So that people notice a low robot, a soft ball stands above its camera. You're designing the rod that carries it, one a year.

The rod is glued into a socket with a 1.7 mm bore, 12 mm long, which runs straight to the rear. The datum is the bore's front end. The ball is a bought soft cap that grips 10 mm of straight 1.6 mm wire.

The cap's end of the wire should be at least 55 mm above the bore and no more than 40 mm behind the datum. Expect knocks of about 1 N at the ball from any side; the rod should spring back. It moves with the camera, so keep it light.

Socket and cap both call for 1.6 mm wire, so the choice left is one that springs back. I take 301 stainless spring wire and bend it.

The first leg is 15.5 mm. After the bend's own length, 13.2 mm stay straight, enough to fill the 12 mm socket. A 75° bend sends the next 53 mm upwards, and a further 10° leads into a last leg of 13 mm. That leaves more than the 10 mm of straight wire that the cap grips. Both bends have a 3 mm radius.

The wire's end is 64 mm above the bore and 30 mm behind the datum.

A 1 N knock at the ball gives about 65 N mm at the socket. In 1.6 mm wire that is 160 MPa, far below what spring wire stands, and the tip gives by roughly 2 mm.

The part in build123d (millimetres):

```python
"""Head rod."""

from math import cos, radians, sin
from build123d import *

ROD_D = 1.6
ROD_BEND_R = 3
ROD_LEGS, ROD_BENDS = (15.5, 53, 13), (75, 10)


def rod_points():
    points, heading = [Vector()], 0
    for leg, bend in zip(ROD_LEGS, (0, *ROD_BENDS)):
        heading += bend
        points.append(points[-1] + Vector(cos(radians(heading)), sin(radians(heading))) * leg)
    return points


with BuildPart() as rod:
    with BuildLine():
        FilletPolyline(*rod_points(), radius=ROD_BEND_R)
    with BuildSketch(Plane.YZ):
        Circle(ROD_D / 2)
    sweep()

result = rod.part
```
